Lower case of a plug-in mains supply; it carries the rest and conducts to earth. Bay: 86.7 wide, 40.3 high, 197.5 deep. Millimetres from the lower left front corner: x right, y back, z up.

- Fan, 40 square and 28 deep, behind the front face: centre x 62.4, z 20, screws of 4 on a 32 square. Air enters through the face.
- Snap-in inlet, body 20 x 27.4: centre x 18.6, z 20.
- Lamp clip, hole 4.5: x 36.2, z 32.4.
- Board underside z 5.2, M3 screws at x 7.7 and 78.7, y 38.5 and 192.2; also x 50, y 95.5.
- Latch strip inside the left wall, z 11 to 27, leaving through the front; 2.5 rivets at y 64 and 72; teeth through the wall at y 7 to 19.
- Cover: M3 countersunk screws through both walls at y 41.5 and 188.5, z 32.5, and from above at x 32.2, y 5.5. A tab 9.4 wide lies in each wall at y 136, its lower end at z 28.5.
- Earth stud M4, welded to the floor at x 34, y 22.

The handle's two diagonal fan screws pull forward with 80 N together. 50,000 a year.

A 40 mm fan plus two sheets would not enter a 40.3 mm bay, so the floor is cut away below the fan and its frame lies flush. At this volume I stamp the base from 0.8 mm galvanised steel in a progressive die, with inside radii of 0.8 and reliefs at the bends.

The front panel bends up from the floor beside the fan. Its opening is an octagon with a hub disc on four spokes. So much hole leaves the panel weak against the 80 N pull, so its right flange carries a collar that sits in a hole in the right wall and passes on part of the load.

The board's five seats are tabs cut from the floor and stepped up to z 5.2, each with a drawn, tapped collar, so no nuts are needed. The walls are countersunk for the cover's screws and the rivets, which keeps the heads out of the bay's way. Two openings in the left wall let the latch's teeth through.

The model, in FreeCAD:

```python
"""Base."""

import math

import FreeCAD as App
import Part
from FreeCAD import Vector

WIDTH, LENGTH, HEIGHT = 86.4, 197.5, 40
T = 0.8  # sheet, and the inside radius of its bends
BEND = 2 * T  # outside radius
RELIEF = BEND + T / 2  # cuts beside a flange end here
FIT = 0.1  # between a wall and the flange inside it
WALL_TOP, MID = HEIGHT - T, HEIGHT / 2
M3, M3_CLEAR, COLLAR_H = 3, 3.4, 1  # drawn and tapped collars
SINK_D, SINK_CONE = 5.4, 120  # countersinks
SIDE_SCREW_Y, SIDE_SCREW_Z, TOP_SCREW = (41.5, 188.5), 32.5, (32.2, 5.5)
KEY_Y, KEY_W, KEY_Z = 136, 9.4, (28.5, 34.5)  # the cover's tabs in the walls
NOTCH_W, NOTCH_Z = 16, 32.5
NICK_W = 6.4  # in the right wall's front edge
TIE, TIE_D = (7, 30), 2.4  # a collar ties the front panel to the right wall; the fan's frame brings it half the handle's pull
TAB_X, SIDE_FLANGE_Z = 9.4, (4, 36)  # the left wall's tabs and the panel's right flange
PANEL_TOP_DEPTH = 10.5  # the panel's flange under the cover
FAN, FAN_DEPTH, FAN_PITCH, FAN_X, FAN_PLAY = 40, 28, 32, 62.4, 0.4
FAN_LEFT, FAN_RIGHT, FAN_REAR = FAN_X - FAN / 2, FAN_X + FAN / 2, T + FAN_DEPTH
FAN_CLEAR = 4.4
AIR_W, AIR_H, AIR_CHAMFER, HUB_D, SPOKE = 39.6, 37.6, 11, 20, 2.4
INLET_X = 18.6
INLET_BODY = (20, 27.4, 15.4)
FRAME_W = 1.6  # the panel closes round the inlet, behind its flange
LED_AT = (36.2, 32.4)
LED_HOLE = 4.5
LATCH_T, LATCH_W, LATCH_Z, LATCH_PLAY, LATCH_R = 1, 16, 19, 0.5, 1.5
RIVET_Y = (64, 72)
RIVET_D = 2.5
TOOTH_Y = (7, 19)
SEAT_W, SEAT_Y, SEAT_NOTCH = 5.4, (38.5, 192.2), 3.5  # each at a corner leaves a notch in the foot of its wall
SEAT_Z, SEAT_INSET, SEAT_ARM, SEAT_TIP, MID_SEAT = 5.2, 7.7, 4.4, 2.8, (50, 95.5)
SEATS = [(x, y) for y in SEAT_Y for x in (SEAT_INSET, WIDTH - SEAT_INSET)] + [MID_SEAT]
TURNS = {"X": 120, "Y": 240, "Z": 0}  # about (1, 1, 1), from Z to each axis


def block(x, y, z):
    """A box between two x, two y and two z."""
    size = [abs(b - a) for a, b in (x, y, z)]
    return Part.makeBox(*size, Vector(min(x), min(y), min(z)))


def around(middle, size):
    return middle - size / 2, middle + size / 2


def edges_along_y(shape):
    return [e for e in shape.Edges if isinstance(e.Curve, Part.Line) and abs(e.Curve.Direction.y) > 0.999]


def strip(axis, span, points):
    """Sheet with square bends along the middle line through points, which lie on the next two axes."""
    points = [Vector(*p, min(span)) for p in points]
    setback = T + T / 2
    outline = []
    # Out along one side of the middle line, and back along the other
    for path in points, points[::-1]:
        ways = [(b - a).normalize() for a, b in zip(path, path[1:])]
        aside = [Vector(-way.y, way.x, 0) * (T / 2) for way in ways]
        at = path[0] + aside[0]
        outline.append(Part.LineSegment(path[0] - aside[0], at))
        for k, corner in enumerate(path[1:-1]):
            start = corner - ways[k] * setback + aside[k]
            end = corner + ways[k + 1] * setback + aside[k + 1]
            centre = corner + (ways[k + 1] - ways[k]) * setback
            middle = centre + (ways[k] - ways[k + 1]).normalize() * (start - centre).Length
            outline += [Part.LineSegment(at, start), Part.Arc(start, middle, end)]
            at = end
        outline.append(Part.LineSegment(at, path[-1] + aside[-1]))
    face = Part.Face(Part.Wire([line.toShape() for line in outline]))
    sheet = face.extrude(Vector(0, 0, abs(span[1] - span[0])))
    sheet.rotate(Vector(0, 0, 0), Vector(1, 1, 1), TURNS[axis])
    return sheet


def collar(body, at, way, d=M3, h=COLLAR_H):
    """A collar drawn out of the sheet's face at this point."""
    at, way = Vector(*at), Vector(*way)
    outside = Part.makeCylinder((d + T) / 2, h, at, way)
    bore = Part.makeCylinder(d / 2, h + T, at - way * T, way)
    return body.fuse(outside).cut(bore)


def countersink(body, at, way, d=SINK_D, hole=M3_CLEAR):
    at, down = Vector(*at), Vector(*way) * -1
    depth = d / 2 / math.tan(math.radians(SINK_CONE / 2))
    sink = Part.makeCone(d / 2, 0, depth, at, down)
    return body.cut(Part.makeCylinder(hole / 2, T, at, down).fuse(sink))


def sides():
    """Each wall's outside face, and the way out of it."""
    return (0, -1), (WIDTH, 1)


def seat_way(x):
    """Each seat points to its nearer wall."""
    return 1 if x > WIDTH / 2 else -1


def seat(body, x, y):
    """A tab cut from the floor and stepped up, with a tapped collar."""
    way = seat_way(x)
    riser = x - way * SEAT_ARM
    body = body.cut(block((riser - way * (RELIEF - T / 2), x + way * SEAT_INSET), around(y, SEAT_W + 2), (0, SEAT_NOTCH)))
    path = [(T / 2, riser - way * 3), (T / 2, riser), (SEAT_Z - T / 2, riser), (SEAT_Z - T / 2, x + way * SEAT_TIP)]
    body = body.fuse(strip("Y", around(y, SEAT_W), path))
    return collar(body, (x, y, SEAT_Z - T), (0, 0, -1))


floor_end, flange_x = FAN_LEFT - 1, WIDTH - T - FIT
opening = around(LATCH_Z, LATCH_W + 2 * LATCH_PLAY)
cut_out = INLET_BODY[0] + 0.2, INLET_BODY[1] + 0.2
frame_x, frame_z = INLET_X - cut_out[0] / 2 - FRAME_W, MID + cut_out[1] / 2 + FRAME_W

base = strip("Y", (T, LENGTH), [(WALL_TOP, T / 2), (T / 2, T / 2), (T / 2, WIDTH - T / 2), (WALL_TOP, WIDTH - T / 2)])
base = base.cut(block((0, floor_end), (0, RELIEF), (0, HEIGHT)))
base = base.cut(block((floor_end, FAN_RIGHT + FAN_PLAY), (0, FAN_REAR + T), (0, T)))
# Lip beside the fan
base = base.cut(block((FAN_RIGHT, WIDTH), (0, FAN_REAR + T), (HEIGHT - RELIEF, HEIGHT)))
base = base.fuse(
    strip("Y", (T + 0.2, FAN_REAR), [(MID, WIDTH - T / 2), (HEIGHT - T / 2, WIDTH - T / 2), (HEIGHT - T / 2, FAN_RIGHT + FAN_PLAY)])
)
# Front panel, bent up from the floor
base = base.fuse(strip("X", (BEND + T, floor_end), [(4, T / 2), (T / 2, T / 2), (T / 2, BEND + T)]))
panel = block(around(FAN_X, FAN - 0.8), (0, T), around(MID, FAN))
panel = panel.makeFillet(1, edges_along_y(panel))
panel = panel.fuse(block((TAB_X + 0.3, flange_x - RELIEF), (0, T), (RELIEF, WALL_TOP - RELIEF)))
panel = panel.fuse(block((FAN_X, flange_x - RELIEF), (0, T), (MID, HEIGHT - 0.4)))
panel = panel.fuse(block((frame_x, INLET_X), (0, T), (RELIEF, frame_z)))
base = base.fuse(panel.removeSplitter())
base = base.fuse(
    strip("X", (TAB_X + 0.3, floor_end), [(T / 2, MID), (T / 2, WALL_TOP - T / 2), (PANEL_TOP_DEPTH, WALL_TOP - T / 2)])
)
base = base.fuse(
    strip("Z", SIDE_FLANGE_Z, [(FAN_RIGHT, T / 2), (flange_x - T / 2, T / 2), (flange_x - T / 2, TIE[0] + 4)])
)
for span, end in ((BEND + T + 0.3, opening[0]), frame_x - 0.3), ((opening[1], WALL_TOP), frame_x - 0.3), ((frame_z + 0.3, WALL_TOP), TAB_X):
    base = base.fuse(strip("Z", span, [(T / 2, 4), (T / 2, T / 2), (end, T / 2)]))
base = base.removeSplitter()

# Hub and spokes left standing in the air opening
spider = Part.makeCylinder(HUB_D / 2, T, Vector(0, 0, 0), Vector(0, 1, 0))
spider = spider.fuse(block(around(0, 2 * FAN), (0, T), around(0, SPOKE)))
spider = spider.fuse(block(around(0, SPOKE), (0, T), around(0, 2 * FAN))).removeSplitter()
spider.rotate(Vector(0, 0, 0), Vector(0, 1, 0), 45)
spider.translate(Vector(FAN_X, 0, MID))
air = block(around(FAN_X, AIR_W), (0, T), around(MID, AIR_H))
air = air.makeChamfer(AIR_CHAMFER, edges_along_y(air)).cut(spider)
air = air.makeFillet(1, edges_along_y(air))
fan_holes = [
    Part.makeCylinder(FAN_CLEAR / 2, T, Vector(x, 0, z), Vector(0, 1, 0))
    for x in around(FAN_X, FAN_PITCH)
    for z in around(MID, FAN_PITCH)
]
inlet = block(around(INLET_X, cut_out[0]), (0, T), around(MID, cut_out[1]))
inlet = inlet.makeFillet(0.5, edges_along_y(inlet))
led = Part.makeCylinder(LED_HOLE / 2, T, Vector(LED_AT[0], 0, LED_AT[1]), Vector(0, 1, 0))
for hole in (air, *fan_holes, inlet, led):
    base = base.cut(hole)
base = collar(base, (*TOP_SCREW, WALL_TOP - T), (0, 0, -1))

# Walls
for x, out in sides():
    wall = (x, x - out * T)
    base = base.cut(block(wall, around(KEY_Y - 1.5, NOTCH_W), (NOTCH_Z, HEIGHT)))
    base = base.cut(block(wall, around(KEY_Y, KEY_W + 1), (KEY_Z[0] - 0.3, HEIGHT)))
    for y in SIDE_SCREW_Y:
        base = countersink(base, (x, y, SIDE_SCREW_Z), (out, 0, 0))
base = base.cut(Part.makeCylinder((TIE_D + T) / 2 + 0.2, T, Vector(WIDTH - T, *TIE), Vector(1, 0, 0)))
base = collar(base, (flange_x, *TIE), (1, 0, 0), TIE_D, T)
base = base.cut(block((WIDTH - T, WIDTH), (0, 2 * T), around(MID, NICK_W)))
for z in around(LATCH_Z, LATCH_W - LATCH_T - LATCH_R):
    base = base.cut(block((0, T), (TOOTH_Y[0] - 1, TOOTH_Y[1] + 1), around(z, LATCH_T + LATCH_R + 2 * LATCH_PLAY)))
for y in RIVET_Y:
    base = countersink(base, (0, y, LATCH_Z), (-1, 0, 0), RIVET_D + 2, RIVET_D + 0.1)
for at in SEATS:
    base = seat(base, *at)

result = base.removeSplitter()
Part.show(result)
```
